- Fixed half of a tool-free mount for a 0.24 kg camera gimbal on a drone's nose; 200 a year.
- Datum: nose face on the gimbal's axis; Z ahead, Y up, angles from X; mm.
- Four rubber grommets at ±9.2, ±9.2, waist 5.5, grip a 2 mm sheet whose rear is at Z 2.
- A spring-pin block, 13.8 x 5.8, passes through the centre; its M2 screws are at X ±10.
- The gimbal's base has a 34.5 spigot reaching back to Z 8.5, and a 44 flange seated at Z 10, with lugs at 63-123°, 183-243° and 303-363°. A 2 mm pin at Y 14.8 clocks it.
- A lock ring on that base, bore 38.4, has three inward lips, 50° long with 70° gaps, at Z 6 to 7.95. It turns 62°; closed, the lips centre on 90°, 210° and 330°.
- Load: 7 N, 80 ahead of the nose.

Everything turns about one axis, so the plate is turned from 6061 and then milled from both sides. It is anodised, because the ring rubs on it.

It is a shallow cup. The 2 mm web fits the grommets and holds the spring pins and the clocking pin. The rim's 34.6 mm bore centres the spigot with about 0.1 mm of play.

Three lugs, 60° long, pass through the ring's 70° gaps. The ring's lips then turn in behind them. Each lug's entering end is ramped by 0.8 mm over 13°, so the ring draws the gimbal home even if it is not pushed fully on. A solid block behind the other end of each lug stops the ring both when it shuts and when it opens.

The load bends the joint with 7 x 0.07 = 0.5 N·m, about 13 N at a lug across the 38 mm neck. Lugs 2 mm thick carry that easily.

The model, in FreeCAD:

```python
"""Coupling plate. Its clocking pin stands ahead of the contacts: in any other turn it meets the face of the base's spigot, and the gimbal stays 3.5 off."""

import math
import FreeCAD as App
import Part
from FreeCAD import Vector

SIDES = (-1, 1)
LEAD_IN = 0.3
DAMPER_WAIST = 5.5
DAMPER_HOLES = [(sx * 9.2, sy * 9.2) for sx in SIDES for sy in SIDES]
WEB_Z, WEB_T, STOP_Z, LUG_Z, JOINT_Z = 2, 2, 6, 8, 10
NECK_D, RIM_BORE, LUG_D = 38, 34.6, 44
BAYONET = 3
PLATE_LUG = (-27, 33)
STOP_ANGLE = 25.3
RAMP_ANGLE, RAMP_SLOPE = 13, 10  # degrees along the lug, and of its rise: 0.8 in all
CLOCK_PIN_R = 14.8
CLOCK_PIN_SEAT = 2.03
PINS_SLOT = (14, 6)
PINS_SCREW_X = 10
Z_AXIS = Vector(0, 0, 1)


def polar(r, degrees):
    return Vector(r * math.cos(math.radians(degrees)), r * math.sin(math.radians(degrees)), 0)


def line(a, b):
    return Part.LineSegment(a, b).toShape()


def arc(a, middle, b):
    return Part.Arc(a, middle, b).toShape()


def prism(face, start, end):
    return face.translated(Vector(0, 0, start)).extrude(Vector(0, 0, end - start))


def turned(profile):
    """Revolves a profile of (radius, z) about Z."""
    points = [Vector(r, 0, z) for r, z in profile]
    return Part.Face(Part.makePolygon(points + points[:1])).revolve(Vector(0, 0, 0), Z_AXIS, 360)


def sector(inner, outer, first, last):
    middle = (first + last) / 2
    return Part.Face(Part.Wire([
        line(polar(inner, first), polar(outer, first)),
        arc(polar(outer, first), polar(outer, middle), polar(outer, last)),
        line(polar(outer, last), polar(inner, last)),
        arc(polar(inner, last), polar(inner, middle), polar(inner, first)),
    ]))


def bayonet_gaps(first, last):
    return [(120 * k + 90 + first, 120 * k + 90 + last) for k in range(BAYONET)]


NOTCH_MOUTH = LUG_D / 2 + 4
ROOT_R = 1.1


def notch(inner, first, last):
    """A gap cut from outside, with the cutter's radius at its root."""
    middle = (first + last) / 2
    centre_r = inner + ROOT_R
    turn = math.degrees(math.asin(ROOT_R / centre_r))
    side_r = math.sqrt(centre_r ** 2 - ROOT_R ** 2)
    first_mid = polar(centre_r, first + turn) + polar(ROOT_R, first + 225 + turn / 2)
    last_mid = polar(centre_r, last - turn) + polar(ROOT_R, last - 225 - turn / 2)
    return Part.Face(Part.Wire([
        line(polar(side_r, first), polar(NOTCH_MOUTH, first)),
        arc(polar(NOTCH_MOUTH, first), polar(NOTCH_MOUTH, middle), polar(NOTCH_MOUTH, last)),
        line(polar(NOTCH_MOUTH, last), polar(side_r, last)),
        arc(polar(side_r, last), last_mid, polar(inner, last - turn)),
        arc(polar(inner, last - turn), polar(inner, middle), polar(inner, first + turn)),
        arc(polar(inner, first + turn), first_mid, polar(side_r, first)),
    ]))


PLATE_GAPS = bayonet_gaps(PLATE_LUG[1], 120 + PLATE_LUG[0])
PLATE_RELIEFS = bayonet_gaps(PLATE_LUG[0] - 10, STOP_ANGLE + 1.5)
CLOCK_PIN = (0, CLOCK_PIN_R)
PINS_SCREWS = [(side * PINS_SCREW_X, 0) for side in SIDES]


def pins_slot():
    slot = Part.makeBox(PINS_SLOT[0], PINS_SLOT[1], WEB_T, Vector(-PINS_SLOT[0] / 2, -PINS_SLOT[1] / 2, WEB_Z))
    return slot.makeFillet(1.5, [e for e in slot.Edges if e.BoundBox.ZLength > WEB_T / 2])


PLATE_OUTSIDE = [(LUG_D / 2 - LEAD_IN, JOINT_Z), (LUG_D / 2, JOINT_Z - LEAD_IN), (LUG_D / 2, STOP_Z)]
PLATE_INSIDE = [(RIM_BORE / 2 + LEAD_IN, JOINT_Z), (RIM_BORE / 2, JOINT_Z - LEAD_IN), (RIM_BORE / 2, WEB_Z + WEB_T)]
RAMP_TOP = 90 + PLATE_LUG[0] + RAMP_ANGLE


def lug_ramp():
    """What is cut from behind a lug's entering end, so that the lock ring draws itself in."""
    wedge = prism(sector(NECK_D / 2 + 0.03, NOTCH_MOUTH, RAMP_TOP - RAMP_ANGLE - 5, RAMP_TOP + 5), LUG_Z - 1, JOINT_Z)
    below = Part.makeBox(80, 80, 20, Vector(-40, -40, -20))
    slope = App.Rotation(Z_AXIS, RAMP_TOP) * App.Rotation(Vector(1, 0, 0), -RAMP_SLOPE)
    below.Placement = App.Placement(Vector(0, 0, LUG_Z), slope) * below.Placement
    return wedge.common(below)


plate = turned(PLATE_OUTSIDE + [(NECK_D / 2, STOP_Z), (NECK_D / 2, WEB_Z), (0, WEB_Z), (0, WEB_Z + WEB_T)] + PLATE_INSIDE[::-1])
ramp = lug_ramp()
for k in range(BAYONET):
    plate = plate.cut(ramp.rotated(Vector(0, 0, 0), Z_AXIS, 120 * k))
for first, last in PLATE_GAPS:
    plate = plate.cut(prism(notch(NECK_D / 2, first, last), STOP_Z, JOINT_Z))
for first, last in PLATE_RELIEFS:
    plate = plate.cut(prism(notch(NECK_D / 2, first, last), STOP_Z, LUG_Z))
plate = plate.cut(pins_slot())
for places, d in ((DAMPER_HOLES, DAMPER_WAIST), (PINS_SCREWS, 2), ([CLOCK_PIN], CLOCK_PIN_SEAT)):
    for x, y in places:
        plate = plate.cut(Part.makeCylinder(d / 2, WEB_T + 2, Vector(x, y, WEB_Z - 1)))

result = plate.removeSplitter()
Part.show(result)
```
